Between the fork of a subsea arm and its rotating wrist sits a link that swings 60 degrees each way. The fork's plates are 50 mm apart and carry a 25 mm pin, on which the link turns in two flanged bushes, 28 mm outside, 15 long and with 1.5 mm flanges. From that axis, with x toward the wrist, a cylinder acts on a 16 mm pin at (−8, 44) with up to 26 kN; its eye is 18 mm wide. The wrist's flat back lies at x = 129. It takes four M10 screws at (±26, ±14) and oil at 207 bar through four ports on the centreline, 8.5 mm apart. A 15 mm hole in it at (−13.5, 0) must stay open to the sea, as the wrist's barrel floods and drains there. The oil arrives by hoses with M10 adaptors. The jaws hold 250 kg, 344 mm from the axis. Twelve a year, for sea water.

The held weight tips the link in its fork: 250 × 9.81 × 0.344 = 844 N m. The bushes' middles are only 33 mm apart, so each ear takes about 25.5 kN, one forward and one aft. The cylinder pushes along nearly the same line with 26 kN, 13 kN on each bush. That relieves one ear and adds to the other: 38.5 kN on the worse ear.

The ears therefore get all the height there is. The link is 46.6 high, which leaves 0.2 mm at each bush flange. A slot of 18.6 for the cylinder's eye parts it into two ears of 14. Round the bushes they have a radius of 42, so 28 mm of metal stand beside each bore: 38,500/(2 × 28 × 14) = 49 N/mm² on average, where 6061-T6 yields at about 240.

Four oil ways are drilled from the wrist's face and met by cross holes from the upper and lower faces. Their M10 ports are staggered, two on each face, so the adaptors don't collide. Each way ends in a seat for a face O-ring.

It is milled from a 6061 block on four sides, then stood on end for the face, and hard-anodised.

The part in FreeCAD (millimetres):

```python
"""Atlas yaw link."""

import math
import FreeCAD as App
import Part
from FreeCAD import Vector

BUSH = 28
PLAY = 0.3
BUSH_FLANGE, END_FLOAT = 1.5, 0.2  # the flange of each bush is the pivot's thrust face
COLLAR = BUSH_FLANGE + END_FLOAT
SET_SCREW = 10
FOOT_SCREWS = [(y, z) for y in (-26, 26) for z in (-14, 14)]
OIL_WAY = 3.5
CROSS_WAY = 3.1
FLOOD_WAY = 2
WIRE_AT = (-13.5, 0)
FOOT_PORTS = [(0, 8.5 * (k - 3.5)) for k in range(8)]  # of a vane actuator; the middle four go on to a wrist motor
WRIST_PORTS = FOOT_PORTS[2:6]
PORT_RING = 4
RING_CORD = 1.5
RING_SEAT = 1.15
ATLAS_YAW = 129
YAW_LUG = (-8, 44)
YAW_EAR = 42  # radius of the yaw link's ears round their bushes, which carry the hand's pitch moment
KNUCKLE_GAP = 25
YAW_EYE, YAW_PIN = 18, 16
LINK_PORTS = [(ATLAS_YAW - reach, z) for reach, (_, z) in zip((15, 37, 37, 15), WRIST_PORTS)]  # where each oil way of the port arm's yaw link has its adaptor
LINK_PORT_DEPTH = 10


def outline(*corners):
    """A face through corners (x, y), or (x, y, r) where the corner is rounded."""
    points, runs = [Vector(c[0], c[1], 0) for c in corners], []
    for k, (corner, here) in enumerate(zip(corners, points)):
        r = corner[2] if len(corner) == 3 else 0
        if not r:
            runs.append([here])
            continue
        back = (points[k - 1] - here).normalize()
        on = (points[(k + 1) % len(points)] - here).normalize()
        half = back.getAngle(on) / 2
        reach = r / math.tan(half)
        middle = (back + on).normalize() * (r / math.sin(half) - r)
        runs.append([here + back * reach, here + middle, here + on * reach])
    return closed(runs)


def closed(runs):
    """Corners and three-point arcs, joined by straight lines."""
    edges = []
    for run, after in zip(runs, runs[1:] + runs[:1]):
        if len(run) == 3:
            edges.append(Part.Arc(*run).toShape())
        if (run[-1] - after[0]).Length > 1e-6:
            edges.append(Part.LineSegment(run[-1], after[0]).toShape())
    return Part.Face(Part.Wire(edges))


def oblong(x0, x1, y0, y1, r=0):
    return outline((x0, y0, r), (x1, y0, r), (x1, y1, r), (x0, y1, r))


def hole(d, start, end):
    """A cylinder from one point to another."""
    axis = Vector(*end) - Vector(*start)
    return Part.makeCylinder(d / 2, axis.Length, Vector(*start), axis)


half, gap = KNUCKLE_GAP - COLLAR, YAW_EYE / 2 + PLAY

link = outline((-YAW_EAR, -YAW_EAR, YAW_EAR), (ATLAS_YAW, -YAW_EAR), (ATLAS_YAW, YAW_EAR), (40, YAW_EAR, 30),
               (4, 63, 18), (-24, 63, 18), (-YAW_EAR, 20, YAW_EAR)).extrude(Vector(0, 0, 2 * half))
link.translate(Vector(0, 0, -half))

opening = oblong(-50, 34, -gap, gap, 9).extrude(Vector(0, 0, 140))
opening.Placement = App.Placement(Vector(0, 70, 0), App.Rotation(Vector(1, 0, 0), 90))

cuts = [opening]
cuts.append(hole(BUSH, (0, 0, -half), (0, 0, half)))
cuts.append(hole(YAW_PIN, (*YAW_LUG, -half), (*YAW_LUG, half)))

# the set screw that bears on the yaw pin
lock_y = YAW_LUG[1] + YAW_PIN / 2 + SET_SCREW
cuts.append(hole(6, (YAW_LUG[0], lock_y - SET_SCREW - 3, 16), (YAW_LUG[0], lock_y + SET_SCREW + 3, 16)))

for y, z in FOOT_SCREWS:
    cuts.append(hole(10, (ATLAS_YAW - 18, y, z), (ATLAS_YAW, y, z)))

# oil ways that open in the end face, each with the seat for its O-ring
for y, z in WRIST_PORTS:
    for d, floor in ((PORT_RING + 2 * RING_CORD + 0.2, RING_SEAT), (PORT_RING - 0.5, 6)):
        cuts.append(hole(d, (ATLAS_YAW - floor, y, z), (ATLAS_YAW, y, z)))

for x, z in LINK_PORTS:
    side = math.copysign(1, z)
    cuts.append(hole(OIL_WAY, (x - 2, 0, z), (ATLAS_YAW, 0, z)))
    cuts.append(hole(CROSS_WAY, (x, 0, z), (x, 0, side * half)))
    cuts.append(hole(10, (x, 0, side * (half - LINK_PORT_DEPTH)), (x, 0, side * half)))  # ISO 9974 M10 ports
    # blind hole that ends in the drill's point
    floor = side * (half - LINK_PORT_DEPTH - 2)
    cuts.append(hole(9, (x, 0, floor), (x, 0, side * (half + 1))))
    cuts.append(Part.makeCone(9 / 2, 0, 0.3 * 9, Vector(x, 0, floor), Vector(0, 0, -side)))

# this wrist has no lead, and its barrel floods and drains here
x, (y, z) = ATLAS_YAW - FLOOD_WAY, WIRE_AT
flood = closed([
    [Vector(x, -50, z - 3)],
    [Vector(x, y, z - 3), Vector(x, y + 3, z), Vector(x, y, z + 3)],
    [Vector(x, -50, z + 3)],
])
cuts.append(flood.extrude(Vector(FLOOD_WAY, 0, 0)))

for tool in cuts:
    link = link.cut(tool)

result = link.removeSplitter()
Part.show(result)
```
